This housing carries a servo motor and holds the drive-end bearing; stations count back from the flange face. It meets a plate with a 60 mm bore and four M5 bolts on a 75 mm circle, on the diagonals, entered from the motor side; a 32 x 9 bearing from 7 to 16, held by a 49 mm plate on three M3 screws on a 40 mm circle; a 21.5 mm circlip fitted from the front at 5.5; a hub that may seat on the shaft's shoulder at 0, and must run clear; and, at 64, a 70 mm square housing with a 66 H7 bore 5.2 deep, a 3 mm dowel at x 22.5, y -30.5, and four M4 screws on a 76 mm circle, whose tips reach 51. The bearing brings 232 N across and 125 N along, peak torque is 7.8 N m, winding ends 56.6 across begin at 57, a brake may need 50 mm diameter between 24 and 57, and 1,500 a year must keep out dust and splashes.

The bolts and the tie screws lie almost in line at each corner, so the corners are open pockets from the 8.5 mm flange back to bosses at 51. An M5 bolt with its washer goes in there. Each boss gives its M4 screw 13 mm of thread, enough for aluminium.

Hollow, with pockets at four corners, the shape suits a gravity die with four slides, in A356. The cored room widens from 54 to 60 mm, which clears the winding and the brake.

The bearing seat ends in a shoulder at 7 that takes the forward pull. A 49.4 mm recess behind it, floor at 15.8, leaves the bearing 0.2 proud, so the plate clamps the ring and not the housing. The 24 mm front opening lets the circlip through. The register is 65.94 mm, with a groove for a 1 mm O-ring: 0.8 mm between its root and the bore squeezes the cord by a fifth. The bolt seats are milled flat, 0.2 mm into the neck, for 10 mm washers.

The part in CadQuery (millimetres):

```python
"""Front housing. The flange face is z = 0 and +z points toward the shaft end, so station 64 is z = -64; y is up, and x is to the right as seen from the shaft end."""

from math import cos, radians, sin, sqrt, tan
import cadquery as cq

SIDE = 70
BEVEL = 4
CORNER_D = 93.5  # the bevels of flange and stator housing are turned, as a true grip for the later chuckings
BEAD_H, BEAD_W = 0.3, 1.5  # the rim of each casting at its joint
FRONT_L = 64
TUBE_L = 92
LEAD_IN, EDGE = 0.5, 0.3
CORNERS = (45, 135, 225, 315)
MOUNT_CIRCLE, MOUNT_D = 75, 5.5
SPIGOT_D, SPIGOT_H = 60, 2.5
RECESS_D, RECESS_FLOOR_D, RECESS_R = 42, 41, 0.8
RECESS_DEPTH = 1  # behind the shaft's shoulder, so that a hub seated there runs clear
RECESS_STEP_D, RECESS_STEP_H = 34.5, 0.15
OPENING_D, OPENING_L = 24, 5
FLANGE_T = 8.5
BACK_STOCK, BACK_CUT_W, BACK_RELIEF = 1.4, 2.5, 0.2  # the flange's back is milled flat for the bolts, and a little into the neck for their washers
NECK_END = 54.5
NECK_FLAT = 32.5  # from the axis to the four slanted faces
NECK_DRAFT, NECK_R = 1.5, 1
BOSS_D, BOSS_FRONT, BOSS_TANGENT, BOSS_R = 14.5, 51, 130, 0.8
SEAM_FROM, SEAM_W, SEAM_H = 11, 0.6, 0.2
NECK_BORE_FRONT, NECK_BORE_REAR, NECK_BORE_END = 54, 57, 52
FRONT_WALL_T = 17
CAST_R = 2
REGISTER_D = 66
REGISTER_PLAY = 0.06
REGISTER_L = 5
ROOM_D = 60
SEAL_GROOVE_D, SEAL_GROOVE_W, SEAL_GROOVE_AT = 64.4, 1.3, 0.4
TIE_CIRCLE = 76
TIE_D = 4
DOWEL_AT = (22.5, -30.5)
DOWEL_ROOM_D = 3.3
DOWEL_ROOM_L = 5
LAMINATION_T, LAMINATIONS = 0.5, 160
STACK_L = LAMINATION_T * LAMINATIONS
STACK_INSET = (TUBE_L - STACK_L) / 2
HEAD_H = 13
FRONT_BEARING = (15, 32, 9, 20.4)  # 6002-2RS C3, fixed
BEARING_RELIEF_D = 28
RETAINER_D = 49
RETAINER_PLAY = 0.4
RETAINER_GAP = 0.2
RETAINER_AT = 20
RETAINER_ANGLES = (90, 210, 330)
RETAINER_DRILL_L = 8.5
CLAMP_SCREW_D = 3
FRONT_BEARING_AT = 7
FRONT_BEARING_END = FRONT_BEARING_AT + FRONT_BEARING[2]
RETAINER_SEAT = FRONT_BEARING_END - RETAINER_GAP
STACK_AT = FRONT_L + STACK_INSET


def polar(r, angle):
    return r * cos(radians(angle)), r * sin(radians(angle))


TIE_HOLES = [polar(TIE_CIRCLE / 2, a) for a in CORNERS]
MOUNT_HOLES = [polar(MOUNT_CIRCLE / 2, a) for a in CORNERS]
RETAINER_HOLES = [polar(RETAINER_AT, a) for a in RETAINER_ANGLES]


def plane_at(z):
    return cq.Workplane("XY", origin=(0, 0, z))


def turned(points, corner=None, radius=0):
    """A closed outline of (r, z), revolved about z; the corner with the given index gets the radius."""
    section = cq.Sketch().polygon([*points, points[0]])
    if corner is not None:
        section = section.vertices(cq.selectors.NearestToPointSelector((*points[corner], 0))).fillet(radius).reset()
    return cq.Workplane("XZ").placeSketch(section).revolve(360, (0, 0, 0), (0, 1, 0))


def square(z, length, grow=0.0):
    """The body's bevelled square from z up, larger by grow on each side."""
    return (
        plane_at(z)
        .rect(SIDE + 2 * grow, SIDE + 2 * grow)
        .extrude(length)
        .edges("|Z")
        .chamfer(BEVEL + grow * (2 - sqrt(2)))
    )


def turned_square(z, length):
    """The body's square from z up, its corners turned."""
    return plane_at(z).rect(SIDE, SIDE).extrude(length).intersect(plane_at(z).circle(CORNER_D / 2).extrude(length))


def register_outline(face, way):
    """(r, z) along a register, from the joint face at z = face out to its end; way is the direction it points in."""
    r, root, groove_end = (REGISTER_D - REGISTER_PLAY) / 2, SEAL_GROOVE_D / 2, SEAL_GROOVE_AT + SEAL_GROOVE_W
    steps = [(r, 0), (r, SEAL_GROOVE_AT), (root, SEAL_GROOVE_AT), (root, groove_end), (r, groove_end), (r, REGISTER_L - EDGE), (r - EDGE, REGISTER_L)]
    return [(x, face + way * h) for x, h in steps]


def front_body():
    """The front housing's outside: the square, with a pocket at each corner for the mounting bolts, and stock on the flange's back."""
    lean, back = tan(radians(NECK_DRAFT)) * NECK_FLAT, FLANGE_T + BACK_STOCK
    # The tie screw's boss stays standing in the pocket, and meets the neck on two short tangents
    x, y = polar(BOSS_D / 2, BOSS_TANGENT)
    boss = (
        cq.Workplane("XY")
        .moveTo(x, y)
        .threePointArc((BOSS_D / 2, 0), (x, -y))
        .lineTo(BOSS_D / 2 / cos(radians(BOSS_TANGENT)), 0)
        .close()
        .extrude(BOSS_FRONT - FRONT_L)
        .faces(">Z")
        .edges()
        .fillet(BOSS_R)
        .rotate((0, 0, 0), (0, 1, 0), NECK_DRAFT)
        .translate((TIE_CIRCLE / 2, 0, -BOSS_FRONT))
    )
    pocket = (
        cq.Workplane("XZ")
        .polyline([(NECK_FLAT, -back), (NECK_FLAT, -NECK_END), (2 * NECK_FLAT, -NECK_END - lean), (2 * NECK_FLAT, -back + lean)])
        .close()
        .extrude(SIDE / 2, both=True)
        .edges("|Y and <X")
        .fillet(NECK_R)
        .cut(boss)
    )
    body = (
        turned_square(-FRONT_WALL_T, FRONT_WALL_T)
        .union(square(-FRONT_L, FRONT_L - FRONT_WALL_T))
        .union(square(-FRONT_L, BEAD_W, BEAD_H))
    )
    # The fine seam along the top flat, which turns aside before the flange
    ridge = [(-SEAM_W / 2, SIDE / 2), (SEAM_W / 2, SIDE / 2), (0, SIDE / 2 + SEAM_H)]
    along = plane_at(-SEAM_FROM).polyline(ridge).close().extrude(SEAM_FROM - FRONT_L + BEAD_W)
    aside = (
        cq.Workplane(cq.Plane(origin=(0, 0, -SEAM_FROM), xDir=(0, 0, -1), normal=(1, 0, 0)))
        .polyline(ridge)
        .close()
        .extrude(NECK_FLAT * sqrt(2) - SIDE / 2 - LEAD_IN)
    )
    body = body.union(along).union(aside)
    for angle in CORNERS:
        body = body.cut(pocket.rotate((0, 0, 0), (0, 0, 1), angle))
    return body


def front_room():
    """(r, z) of the cored room in the front housing, from the bearing wall to the register."""
    return [(NECK_BORE_FRONT / 2, -FRONT_WALL_T), (NECK_BORE_REAR / 2, -NECK_BORE_END), (ROOM_D / 2 - 0.3, -STACK_AT + HEAD_H + 1), (ROOM_D / 2, -FRONT_L - REGISTER_L)]


def front_recess():
    """(r, z) from the spigot's face down the recess, over the fine step in its floor, to the opening."""
    step, low = RECESS_STEP_D / 2, -RECESS_DEPTH - RECESS_STEP_H
    return [(RECESS_D / 2, SPIGOT_H), (RECESS_FLOOR_D / 2, -RECESS_DEPTH), (step, -RECESS_DEPTH), (step - RECESS_STEP_H, low), (OPENING_D / 2, low)]


def front_seat():
    """(r, z) from the room: the retainer's recess, the bearing's seat, the relief before the inner ring"""
    recess, seat, relief = (RETAINER_D + RETAINER_PLAY) / 2, FRONT_BEARING[1] / 2, BEARING_RELIEF_D / 2
    return [(recess + EDGE, -FRONT_WALL_T), (recess, EDGE - FRONT_WALL_T), (recess, -RETAINER_SEAT), (seat + LEAD_IN, -RETAINER_SEAT), (seat, LEAD_IN - RETAINER_SEAT),
            (seat, -FRONT_BEARING_AT), (relief, -FRONT_BEARING_AT), (relief, -OPENING_L)]


housing = front_body()
# Spigot and register
housing = housing.union(turned([(0, 0), (SPIGOT_D / 2, 0), (SPIGOT_D / 2, SPIGOT_H - EDGE), (SPIGOT_D / 2 - EDGE, SPIGOT_H), (0, SPIGOT_H)]))
housing = housing.union(turned([(0, -FRONT_L), *register_outline(-FRONT_L, -1), (0, -FRONT_L - REGISTER_L)]))
# Room for the end turns
housing = housing.cut(turned([(0, -FRONT_WALL_T), *front_room(), (0, -FRONT_L - REGISTER_L)], 1, CAST_R))
# Recess, opening and bearing seat
housing = housing.cut(turned([(0, SPIGOT_H), *front_recess(), (OPENING_D / 2, -OPENING_L), *front_seat()[::-1], (0, -FRONT_WALL_T)], 2, RECESS_R))
housing = housing.cut(plane_at(-RETAINER_SEAT).pushPoints(RETAINER_HOLES).circle(CLAMP_SCREW_D / 2).extrude(RETAINER_DRILL_L))
# The mounting bolts' seats and holes
housing = housing.cut(
    plane_at(-FLANGE_T)
    .polarArray(NECK_FLAT - BACK_RELIEF + SIDE / 4, CORNERS[0], 360, len(CORNERS))
    .rect(SIDE / 2, SIDE - 2 * BEVEL)
    .extrude(-BACK_CUT_W)
)
housing = housing.cut(plane_at(0).pushPoints(MOUNT_HOLES).circle(MOUNT_D / 2).extrude(-FLANGE_T))
housing = housing.cut(plane_at(-FRONT_L).pushPoints(TIE_HOLES).circle(TIE_D / 2).extrude(FRONT_L - BOSS_FRONT + 1))
housing = housing.cut(plane_at(-FRONT_L).pushPoints([DOWEL_AT]).circle(DOWEL_ROOM_D / 2).extrude(DOWEL_ROOM_L))

result = housing
```
